This is the right wall of a small tracked robot; it carries the running gear outside and a motor inside. Coordinates are x forward from the middle road axle and z up from the floor, in mm.

- M6 axles: (-83, 24.5), (0, 24.5), (89, 24.5) and idler (116.5, 59). A return roller's axle at x -18 adjusts from z 72 to 98.5.
- Motor axis (-115, 63): 7 mm boss, two M3 holes 17 mm apart, one above the other.
- Cross members inside, M3 screws at (66, 44.5), (86, 44.5), (-149.4, 59.6), (-146.9, 71.3), (96.5, 76.9), (104.9, 68.5), (39.5, 85.5), (69, 85.5).
- Deck underside at z 122; M3 screws at x -115 and 10, 10.5 mm inboard of the outer face.
- Loads: 78 N at the idler, 25.5 mm outboard; 25 N from the deck.
- The track runs 6 mm off the outer face. Ground clearance 15 mm.
- Indoor use, handled by pupils. 3,000 a year.

Everything attaches to one upright plane except the deck, so a flat plate with one fold does the job. I laser-cut it from 2 mm 5052-H32, which folds at a 2 mm inside radius. At 3,000 a year a blanking tool isn't needed.

The fold makes a flange under the deck. It is a lip 8 mm wide, with 18 mm wide tabs at the two deck screws. Two millimetres is too thin for a useful M3 thread, so the tabs have 4.2 mm holes for clinch nuts.

The cross-member and motor screws are countersunk 1.35 mm deep, so no head stands out toward the track. Round lobes of 7.5 mm radius surround the road axles and reach down to z 17, while the edge between them rises to 29.5. The roller gets an upright slot 6.4 mm wide. Two more holes at the motor let it be fitted a quarter turn round. They are plain, so countersink them likewise before use, or the heads stand 1.35 mm out. Three windows lighten the web. The edges are brushed before anodising.

CAD program (CadQuery, mm):

```python
"""Right side plate. Its outer face lies on y = 0, the flange points to +y."""

import math
import cadquery as cq

SHEET = 2
BEND_R = 2  # inside
BEND_OUT = BEND_R + SHEET
HEIGHT = 124
FRAME_HALF = 70  # outer faces of the side plates
M3_CLEAR = 3.6  # coarse series, for holes that meet across bends
M3_SINK = 6.3
CLINCH_HOLE = 4.2
M6_CLEAR = 6.4  # fine series, so that the axles stand true
ROAD_Z = 24.5
REAR_WHEEL, MID_WHEEL, FRONT_WHEEL = (-83, ROAD_Z), (0, ROAD_Z), (89, ROAD_Z)
IDLER = (116.5, 59)
SPROCKET = (-115, 63)
ROLLER_X = -18
ROLLER_SLOT = (72, 98.5)  # z of the roller's axle at the slot's two ends
FLANGE_TOP = HEIGHT - SHEET
WEB_TOP = FLANGE_TOP - BEND_OUT
FLANGE_X = (-126, 22)
FLANGE_W = 8  # from the outer face
FLANGE_TAB_L, FLANGE_TAB_W = 20, 18  # under the deck
BELLY_Z, NOSE_Z = 29.5, 92.5
NOSE_X = 91  # where the nose begins to slope
LOBE_R, IDLER_LOBE_R, EAR_R = 7.5, 9, 4.5
EAR = (-125, 113)
SIDE_OUTLINE = [  # x, z, corner radius
    (-159, 51.5, 3), (-93, ROAD_Z - LOBE_R, 15), (REAR_WHEEL[0], ROAD_Z - LOBE_R, 0), (-78, 21.5, 0), (-47.5, BELLY_Z, 5),
    (-25, BELLY_Z, 5), (-2, 22, 0), (2, 21, 0), (27.5, BELLY_Z, 5), (61, BELLY_Z, 5), (86, 20.5, 0), (94.5, 19.5, 0),
    (123.5, 53.5, 0), (IDLER[0], 66.5, 0), (NOSE_X, NOSE_Z, 1), (37, NOSE_Z, 3), (8.5, 111, 4), (FLANGE_X[1], WEB_TOP - 1, 0),
    (FLANGE_X[1], WEB_TOP, 0), (FLANGE_X[0], WEB_TOP, 0), (FLANGE_X[0], EAR[1], 0), (EAR[0], EAR[1] - EAR_R, 0), (-106, 108, 15), (-94, 101.5, 3.5), (-151.5, 85.5, 7)]
SIDE_WINDOWS = [
    [(-74, 55, 4.5), (-30, 55, 4.5), (-24, 72, 4.5), (-68, 72, 4.5)],
    [(-14, 55, 4.5), (45.5, 55, 4.5), (51.5, 72, 4.5), (-8, 72, 4.5)],
    [(-4, 97.5, 3), (21, 96, 2), (2, 111, 3), (-31, 111, 2)]]
SPARE_HOLE = (-22.5, 43.5)
DECK_SCREW_X, DECK_SCREW_Y = (-115, 10), 59.5
TAB_SCREW_Z = 7.5  # from the cross plate's face, so that its clinch nut lies flat beside its bend
NOSE_DECK_Z = 93
NOSE_SCREWS = (39.5, 69)
GRILLE_SLOPE = 45
GRILLE_AT = (106, 78)  # middle of its face
PANEL_SCREWS = (-6, 6)
REAR_AT, REAR_SLOPE = (-155.5, 67), -78  # the rear panel closes the tail behind the motors
FLOOR_AT = (76, 52)
FLOOR_SCREWS = (-10, 10)
MOTOR_BOSS_HOLE = 7.3
MOTOR_HOLES = 17
SIDES = (-1, 1)  # either side of the motor axis


def rounded_outline(corners):
    """A closed wire through (x, y, corner radius)."""
    points = [cq.Vector(x, y, 0) for x, y, _ in corners]
    face = cq.Face.makeFromWires(cq.Wire.makePolygon(points, close=True))
    for x, y, r in corners:
        if r:
            corner = min(face.Vertices(), key=lambda v: math.dist(v.toTuple(), (x, y, 0)))
            face = face.fillet2D(r, [corner])
    return face.outerWire()


def tab_screws(at, slope, screws):
    """(x, z) of the screws of a cross plate whose face passes through at, sloping down toward the front."""
    c, s = math.cos(math.radians(slope)), math.sin(math.radians(slope))
    return [(at[0] + u * c - TAB_SCREW_Z * s, at[1] - u * s - TAB_SCREW_Z * c) for u in screws]


CROSS_PLATES = {  # name: a point of its face, slope, screws along its tabs
    "Floor plate": (FLOOR_AT, 0, FLOOR_SCREWS),
    "Rear panel": (REAR_AT, REAR_SLOPE, PANEL_SCREWS),
    "Grille": (GRILLE_AT, GRILLE_SLOPE, PANEL_SCREWS),
    "Nose deck": ((0, NOSE_DECK_Z), 0, NOSE_SCREWS)}
FRAME_SCREWS = [p for plate in CROSS_PLATES.values() for p in tab_screws(*plate)]
MOTOR_SCREWS = [(SPROCKET[0], SPROCKET[1] + s * MOTOR_HOLES / 2) for s in SIDES]
MOTOR_SPARES = [(SPROCKET[0] + s * MOTOR_HOLES / 2, SPROCKET[1]) for s in SIDES]


def side_web():
    """The upright part of a side plate, in (x, z)."""
    web = (
        cq.Sketch()
        .face(rounded_outline(SIDE_OUTLINE))
        .push([REAR_WHEEL, MID_WHEEL, FRONT_WHEEL]).circle(LOBE_R).reset()
        .push([IDLER]).circle(IDLER_LOBE_R).reset()
        .push([EAR]).circle(EAR_R).reset()
    )
    for window in SIDE_WINDOWS:
        web = web.face(rounded_outline(window), mode="s")
    return (
        web
        .push([REAR_WHEEL, MID_WHEEL, FRONT_WHEEL, IDLER]).circle(M6_CLEAR / 2, mode="s").reset()
        .push([(ROLLER_X, sum(ROLLER_SLOT) / 2)])
        .slot(ROLLER_SLOT[1] - ROLLER_SLOT[0], M6_CLEAR, angle=90, mode="s").reset()
        .push([SPROCKET]).circle(MOTOR_BOSS_HOLE / 2, mode="s").reset()
        .push([*MOTOR_SPARES, SPARE_HOLE, EAR]).circle(M3_CLEAR / 2, mode="s").reset()
        .clean()
    )


def side_flange():
    """The flat of the deck flange: x along, y from the end of the bend. A tab at each end takes a deck screw."""
    (x0, x1), lip, tab = FLANGE_X, FLANGE_W - BEND_OUT, FLANGE_TAB_W - BEND_OUT
    return cq.Sketch().face(rounded_outline([
        (x0, 0, 0), (x1, 0, 0), (x1, tab, 1), (x1 - FLANGE_TAB_L, tab, 1), (x1 - FLANGE_TAB_L, lip, 1),
        (x0 + FLANGE_TAB_L, lip, 1), (x0 + FLANGE_TAB_L, tab, 1), (x0, tab, 1)]))


web = cq.Workplane("XZ").placeSketch(side_web()).extrude(-SHEET)

c45 = math.sqrt(0.5)
bend = (
    cq.Workplane("YZ", origin=(FLANGE_X[0], 0, 0))
    .moveTo(0, WEB_TOP)
    .threePointArc((BEND_OUT - BEND_OUT * c45, WEB_TOP + BEND_OUT * c45), (BEND_OUT, FLANGE_TOP))
    .lineTo(BEND_OUT, FLANGE_TOP - SHEET)
    .threePointArc((BEND_OUT - BEND_R * c45, WEB_TOP + BEND_R * c45), (SHEET, WEB_TOP))
    .close()
    .extrude(FLANGE_X[1] - FLANGE_X[0])
)

flange = (
    cq.Workplane("XY", origin=(0, BEND_OUT, FLANGE_TOP))
    .placeSketch(side_flange())
    .extrude(-SHEET)
)

result = (
    web.union(bend).union(flange)
    .copyWorkplane(cq.Workplane("XZ"))
    .pushPoints(FRAME_SCREWS + MOTOR_SCREWS)
    .cskHole(M3_CLEAR, M3_SINK, 90, depth=SHEET)
    .copyWorkplane(cq.Workplane("XY", origin=(0, 0, FLANGE_TOP)))
    .pushPoints([(x, FRAME_HALF - DECK_SCREW_Y) for x in DECK_SCREW_X])
    .hole(CLINCH_HOLE, SHEET)
)
```
